We need one of the two cutting jaws of a hand bolt cutter. Measure x back from the tip and y out from the line where the two edges meet; the other jaw mirrors it.

- It rocks 12.4° on a 9.96 mm bolt at (44, 20), between two plates 8.3 mm apart that cover x = 30.5 to 57.5.
- A lever's fork, with a slot 8.5 mm wide, drives it through an 8.96 mm bolt at (116, 25). The slot's floor is 9.2 mm from that bolt.
- A loose roller, 6 mm across and 8 mm long, lies at (44, 0), half in each jaw, and makes both rock alike.

It cuts 6 mm rod at 40 HRC anywhere ahead of the plates, which takes 28 kN. Something that won't cut can put 18 kN on the fork's bolt. Worn edges must still close. It works outdoors. We make 60,000 a year, each with one hardening heat.

The push at the fork decides this part: 18 kN × 72 mm is 1,300 Nm at the rocking bolt. The section there is 30 mm deep and 8.2 mm thick, less a 10 mm bore, so it sees about 1,100 MPa before the roller's notch raises it. The shank behind the plates sees more: at x = 75 it is 21 mm deep, with a shallow panel in each face, and 18 kN × 41 mm makes about 1,300 MPa. With one heat for edge and body, I harden 42CrMo4 right through to 55 HRC, which yields at about 1,600 MPa. The roots of notch and throat may still pass that.

It is drop forged with 5° of draft and 1 mm of stock a side, then ground to 8.2 mm. That leaves it free between the plates and keeps them off the 8 mm roller. Against rust it is blackened and oiled, and the oil must be renewed in use.

The bevels include 60° and leave a 0.3 mm land. A round throat, 8 mm across, starts just under the plates, so no unworn face behind the edge touches first. The roller's notch is 6.2 mm. Behind it the inner face curves away, so that the heels stay 0.8 mm apart wide open.

The part in CadQuery (millimetres):

```python
"""Jaw. The straps are the two plates that it rocks between."""

from math import radians, tan
import cadquery as cq

PIVOT = (44, 20)
TAIL = (116, 25)
BORE = 9
STRAP_BORE = 10
DRAFT = 5
EDGE_ROUND = 1.5
BLEND = 8
FACE_STOCK = 1  # for machining
JAW_T = 8.2  # more than the roller's length, so that the straps don't pinch it
EYE_R = 8.5
JAW_OUTLINE = [(-0.5, -1.5, 2), (47, -1.5, 3), (52.5, 5.9, 16), (TAIL[0], 17, 0), (TAIL[0], 28, 0), (12, 35.5, 46)]  # its heel lies under the strap
EDGE_Y, EDGE_END, EDGE_ANGLE, EDGE_LAND = 0.03, 31, 30, 0.3  # drawn a hair open, 0.03 short of the line where the edges meet
BEVEL_STOCK, RUNOUT_Z = 0.2, 5  # the bevel runs out under the strap
LIP_Y, NOTCH_D = 1, 6.2  # the roller's seat, with room for the jaws to rock
THROAT_AT, THROAT_D = (35.5, -0.5), 8  # a relief behind the edge: it lets worn edges close, and takes load off the roller's seat
JAW_FACE = [(-5, EDGE_Y), (THROAT_AT[0], EDGE_Y), (THROAT_AT[0], LIP_Y), (55, LIP_Y)]
PANEL_AT, PANEL_L, PANEL_W, PANEL_DEPTH, PANEL_DRAFT = (82, 21.5), 22.5, 8.5, 1, 25


def outline(corners, bosses=()):
    """A face through rounded corners, with round bosses (centre, radius) blended into it."""
    points = [c[:2] for c in corners]
    sketch = cq.Sketch().polygon(points + points[:1])
    for x, y, radius in corners:
        if radius:
            sketch = sketch.vertices(cq.selectors.NearestToPointSelector((x, y, 0))).fillet(radius).reset()
    for centre, radius in bosses:
        sketch = sketch.push([centre]).circle(radius).reset().clean()
        middle = cq.Vector(*centre)
        sketch = (
            sketch.vertices()
            .filter(lambda v: abs((v.Center() - middle).Length - radius) < 1e-4 and abs(v.Center().y - middle.y) > 1e-4)
            .fillet(BLEND)
            .reset()
        )
    return sketch


top = JAW_T / 2 + FACE_STOCK
panel = (
    cq.Workplane("XY", origin=(*PANEL_AT, JAW_T / 2 - PANEL_DEPTH))
    .slot2D(PANEL_L, PANEL_W)
    .extrude(PANEL_DEPTH + FACE_STOCK + 1, taper=-PANEL_DRAFT)
)
forging = (
    cq.Workplane("XY")
    .placeSketch(outline(JAW_OUTLINE, [(TAIL, EYE_R)]))
    .extrude(top, taper=DRAFT)
    .faces(">Z")
    .edges()
    .fillet(EDGE_ROUND)
    .cut(panel)
    .mirror("XY", union=True)
)

slope = tan(radians(EDGE_ANGLE))
radius = RUNOUT_Z - EDGE_LAND / 2 - BEVEL_STOCK
runout = (
    cq.Workplane("XY", origin=(EDGE_END, EDGE_Y, RUNOUT_Z))
    .polyline([(0, 0), (radius, 0), (0, radius / slope)])
    .close()
    .revolve(360, (0, 0), (0, 1))
)
bevel = (
    cq.Workplane("YZ", origin=(EDGE_END, 0, 0))
    .polyline([(EDGE_Y - 1, EDGE_LAND / 2 - slope), (EDGE_Y + 8, EDGE_LAND / 2 + 8 * slope), (EDGE_Y - 1, JAW_T)])
    .close()
    .extrude(-EDGE_END - 5)
    .union(runout)
)

jaw = forging.intersect(cq.Workplane("XY").box(400, 400, JAW_T))
jaw = jaw.cut(
    cq.Workplane("XY")
    .polyline([(JAW_FACE[0][0], -5), (JAW_FACE[-1][0], -5), *JAW_FACE[::-1]])
    .close()
    .extrude(JAW_T, both=True)
)
for centre, diameter in [((PIVOT[0], 0), NOTCH_D), (THROAT_AT, THROAT_D), (PIVOT, STRAP_BORE), (TAIL, BORE)]:
    jaw = jaw.cut(cq.Workplane("XY").center(*centre).circle(diameter / 2).extrude(JAW_T, both=True))
jaw = jaw.cut(bevel).cut(bevel.mirror("XY"))

result = jaw
```
